An inductive switch has to tell an embroidery machine that its thread-catcher bar is home. Design its mount; one per machine, 60 a year.

Take the front face of a welded steel hanger plate as datum. The plate is 32 mm wide. A guide rod runs through the middle of that width; the plate reaches 16 mm below the rod's axis and 70 mm above it.
- At home, the bar's rear face stands 90 mm in front of the datum.
- The switch is 27 mm long from its seat to its sensing face and needs a gap of 1 mm.
- One M4 × 16 screw holds it, 20 mm above the rod's axis.
- Its base is 16 mm wide, 20 mm high and 10 mm thick. It reaches 6 mm above the screw and 14 mm below it, where the sensing head stands.
- The rod's bush, 19 mm in diameter, stands 8 mm out of the plate.

The switch weighs 25 g. Welding to the plate is allowed; it is painted afterwards.

The distances leave one length: 90 − 1 − 27 = 62 mm from the plate to the switch's seat. A piece of square bar, sawn to that length and welded on by its end, fills it without a bracket or a bend.

I take 16 × 16 mm S235. It is as wide as the switch's base and backs 14 mm of its 20 mm height, all round the screw, so the base sits firmly; its lower 6 mm stand free. Its underside is 12 mm above the rod's axis, which clears the bush by 2.5 mm. That is too little for a 3 mm seam underneath, so the bar is welded along its two flanks only, and before the bush goes in. For a 25 g switch the bar is far stronger than needed; its size comes from the seat.

The free end has an M4 thread 9 mm deep. The screw passes 10 mm of base and enters 6 mm, so it tightens before it reaches the bottom.

CAD program (OpenSCAD, mm):

```openscad
// Switch post. The switch's seat is on z = 0; the end at z = 62 is welded to the plate's front face, the brief's datum.

$fn = 96;

eps = 0.01;
PITCH = 0.7;  // ISO 261 coarse thread, M4
SWITCH_H = 27;  // an inductive switch, and the gap to what it senses
SWITCH_GAP = 1;
CATCHER_Y = 86;
CATCHER_TUBE = 30;
CATCHER_BUSH_Y = 198;
CATCHER_SWITCH_Y = CATCHER_Y + CATCHER_TUBE + SWITCH_GAP + SWITCH_H;

module block(x0, x1, y0, y1, z0, z1) {
    translate([x0, y0, z0])
        cube([x1 - x0, y1 - y0, z1 - z0]);
}

module hole(d, depth) {
    translate([0, 0, -eps])
        cylinder(d = d, h = depth + eps);
}

// Blind threads, drilled two pitches deeper.
module tapped(d, depth) {
    hole(d, depth);
    hole(d - PITCH, depth + 2 * PITCH);
}

difference() {
    block(-8, 8, -8, 8, 0, CATCHER_BUSH_Y + 8 - CATCHER_SWITCH_Y);
    tapped(4, 9);
}
```
